Forty crossed rollers, each 3 mm in diameter and 2.9 mm long, circle on 52 mm between two rings with 90° V raceways. Neighbouring rollers lie at right angles to each other. We need a piece to go between each two, to stop them rubbing and to hold them square.

The two Vs enclose a square track, 3 mm from face to face, with a 0.6 mm gap between the rings at two opposite corners. Rollers and separators are fed in turn through a 4.5 mm radial hole. With all in place, 1 to 2 mm of slack should remain round the whole track: none would jam it, and more could let a separator turn over.

It runs in grease at about 20 r/min and carries only the push of the next roller. One bearing takes 40, so 200,000 a year.

At 200,000 a year for a piece that only spaces rollers, moulded PA6 is the obvious choice. It slides well on steel in grease.

The form is a disc, 2.8 mm across and 2 mm long, which leaves 0.1 mm to each face of the track. Each end has a saddle of 1.6 mm radius for a 1.5 mm roller radius. The two saddles lie at right angles, so each holds its own roller square.

The waist between them sets the slack. Forty chords on the 52 mm circle add up to 40 × 52 × sin 4.5° = 163.2 mm. Forty rollers with 1.03 mm waists would take 40 × 4.03 = 161.2 mm, which leaves about 2 mm at the rollers' middles. But the rollers slope at 45°, and their inner ends stand closer together. At 1.25 mm from a roller's middle, just short of its edge, the circle is 52 − 2 × 1.25 × sin 45° = 50.2 mm, and forty chords add up to only 157.6 mm. Standing straight, such separators would thus be 3.6 mm too thick in all, and leaning within their 0.1 mm of room wins back only about 2.8 mm. The track would jam.

So the waist is 0.97 mm. Forty rollers and waists then take 40 × 3.97 = 158.8 mm, only 1.2 mm too much for separators that stand straight. Leaning wins back its 2.8 mm and leaves about 1.6 mm of slack, to be measured in a full track with the first mouldings. Batches are then sorted to stay within the band.

The mould parts at the waist. The edge gate lies at 45° to both saddles, which puts its stub in a free corner of the track. The gate is narrower than the 0.6 mm gap, so the stub never touches a raceway.

CAD program (CadQuery, mm):

```python
"""Roller separator. A disc with a saddle on each face, the two at right angles; its gate is on +X."""

import cadquery as cq

SEPARATOR_D, SEPARATOR_LENGTH, SEPARATOR_R = 2.8, 2, 1.6
SEPARATOR_WAIST = 0.97  # leaves about 1.6 of slack in the whole track; 1.03 would jam it, as the rollers' inner ends stand closer
SADDLE_ANGLE = 45  # from the gate to the saddles' axes, so that its stub lies in a free corner of the track, off the raceways

separator = cq.Workplane("XY").circle(SEPARATOR_D / 2).extrude(SEPARATOR_LENGTH / 2, both=True)
for way, plane in ((1, "YZ"), (-1, "XZ")):
    saddle = (
        cq.Workplane(plane)
        .center(0, way * (SEPARATOR_WAIST / 2 + SEPARATOR_R))
        .circle(SEPARATOR_R)
        .extrude(SEPARATOR_D, both=True)
        .rotate((0, 0, 0), (0, 0, 1), SADDLE_ANGLE)
    )
    separator = separator.cut(saddle)

result = separator
```
